- Front of a gimbal's handle, framing its thumb controls and display.
- Datum: centre of the seat's round lower end, on the front face; x runs up the handle.
- Seat: 23.6 mm wide, lower end of 11.8 mm radius, upper end at x = 56.8, 1.4 mm deep, with a 1.5 mm ledge all round, on which double-sided tape holds this part.
- Circuit board: parallel, its face 6.6 mm behind the datum, held by this part. Its screw holes are at x = -7.4 and 17 on the centre line, and at x = 40, 7 mm to either side.
- Dial neck: 13 mm across at x = 2.8.
- Two buttons: 5.4 mm, with 6.6 mm flanges behind, at x = 17, 6.8 mm to either side.
- Joystick at x = 29.6: its cap's lower edge swings out to 8.4 mm from the centre.
- Display window: 12.4 x 17.4 x 0.5 mm, centred at x = 49.2.
- Thumb presses of about 20 N reach this part through the board.
- 50,000 a year.

What settles the form is that the board hangs from this part. I mould a 1.4 mm plate in polycarbonate, flush with its seat but for the tape's thickness, with four bosses 5.2 mm long on its back. They are 4.6 mm across and take 2.2 mm tapping screws. A 20 N press on the dial falls mostly on the two nearest, up to about 12 N on one.

The openings follow the controls: 14 mm for the dial's neck, 17 mm for the joystick, 5.8 mm for the buttons, whose flanges stay behind the plate. The display's window lies in a rebate 0.4 mm deep on a 1 mm ledge, so it can be glued from the front.

The plate has 0.1 mm of play in its seat, which leaves no place for a gate on the rim. The sprue feeds the back at x = 40, between two bosses. Its stub stays on and reaches as far as the board, which needs a hole there.

The part in build123d (millimetres):

```python
"""Panel. z = 0 on its face, its back toward -z. x runs up the handle from the handle's base: the brief's datum is at x = 143.
FACE_X and KEYS_X are measured across the handle, from its axis."""

from math import radians, sin, tan
from build123d import *

FACE_X, FACE_TOP = -17.6, 200  # the flat that carries the panel
PANEL_W, PANEL_END = 23.4, 143
PANEL_T = 1.4
DIAL_Z = 145.8
BUTTON_Z, BUTTON_Y, BUTTON_D = 160, 6.8, 5.4
STICK_Z = 172.6
STICK_WELL = 17
DISPLAY_Z, WINDOW, PANE_R = 192.2, (12.4, 17.4), 2
PANE_SINK = 0.4
PANE_LEDGE = 1
KEYS_X = -11
PANEL_BOSSES = [(135.6, 0), (160, 0), (183, -7), (183, 7)]
SPRUE_D = 1.8
SPRUE_DRAFT = 1
PANEL_SPRUE = (183, 0)
FROM_FLOOR = (Align.CENTER, Align.CENTER, Align.MIN)


def corners(points):
    """The edges' ends round an outline. A third value on a point is a corner radius, or a chamfer if it is negative."""
    for before, point, after in zip(points[-1:] + points[:-1], points, points[1:] + points[:1]):
        here, size = Vector(*point[:2]), point[2] if len(point) > 2 else 0
        back, ahead = ((Vector(*other[:2]) - here).normalized() for other in (before, after))
        half = radians(back.get_angle(ahead) / 2)
        run = size / tan(half) if size > 0 else -size
        crown = [here + (back + ahead).normalized() * (size / sin(half) - size)] if size > 0 else []
        yield [here + back * run, *crown, here + ahead * run] if size else [here]


def outline(points):
    """A face in the XY plane from its corners."""
    turns, edges = list(corners(points)), []
    for turn, following in zip(turns, turns[1:] + turns[:1]):
        if len(turn) > 1:
            edges.append(Edge.make_three_point_arc(*turn) if len(turn) == 3 else Edge.make_line(*turn))
        if (following[0] - turn[-1]).length > 1e-6:
            edges.append(Edge.make_line(turn[-1], following[0]))
    face = Face(Wire(edges))
    return face if face.normal_at().Z > 0 else -face


def oblong(xs, ys, radius=0):
    return outline([(xs[0], ys[0], radius), (xs[1], ys[0], radius), (xs[1], ys[1], radius), (xs[0], ys[1], radius)])


def span(size, centre=0):
    return centre - size / 2, centre + size / 2


def half_section(points):
    """A profile of (radius, z) corners, ready to revolve about z."""
    return outline(points).moved(Plane.XZ.location)


def turned(points):
    with BuildPart() as part:
        revolve(half_section(points), Axis.Z)
    return part.part


KEYS_GAP = KEYS_X - FACE_X - PANEL_T


def panel_plan(inset):
    half = PANEL_W / 2 - inset
    return outline([(PANEL_END - half, -half, half), (FACE_TOP - 0.3 - inset, -half, 1.6),
                    (FACE_TOP - 0.3 - inset, half, 1.6), (PANEL_END - half, half, half)])


def sprue(length):
    """Its root at z = 0, its tip toward -z."""
    return turned([(0, 0), (SPRUE_D / 2, 0), (SPRUE_D / 2 - length * tan(radians(SPRUE_DRAFT)), -length), (0, -length)])


def window_plan(play=0):
    return oblong(span(WINDOW[0] + play, DISPLAY_Z), span(WINDOW[1] + play), PANE_R + play / 2)


DIAL_NECK = 13

with BuildPart() as part:
    extrude(panel_plan(0), -PANEL_T)
    with BuildSketch(Plane.XY.offset(-PANEL_T)):
        with Locations(*PANEL_BOSSES):
            Circle(2.3)
    extrude(amount=-KEYS_GAP, taper=1)
    with Locations((*PANEL_SPRUE, -PANEL_T)):
        add(sprue(KEYS_GAP))
    with Locations(*[(z, y, -PANEL_T - KEYS_GAP) for z, y in PANEL_BOSSES]):
        Cone(0.9, 0.8, KEYS_GAP + 0.2, align=FROM_FLOOR, mode=Mode.SUBTRACT)
    with BuildSketch():
        add(window_plan(-2 * PANE_LEDGE))
        for diameter, places in ((DIAL_NECK + 1, [(DIAL_Z, 0)]), (STICK_WELL, [(STICK_Z, 0)]),
                                 (BUTTON_D + 0.4, [(BUTTON_Z, -BUTTON_Y), (BUTTON_Z, BUTTON_Y)])):
            with Locations(*places):
                Circle(diameter / 2)
    extrude(amount=-PANEL_T, mode=Mode.SUBTRACT)
    extrude(window_plan(0.1), -PANE_SINK, mode=Mode.SUBTRACT)

result = part.part
```
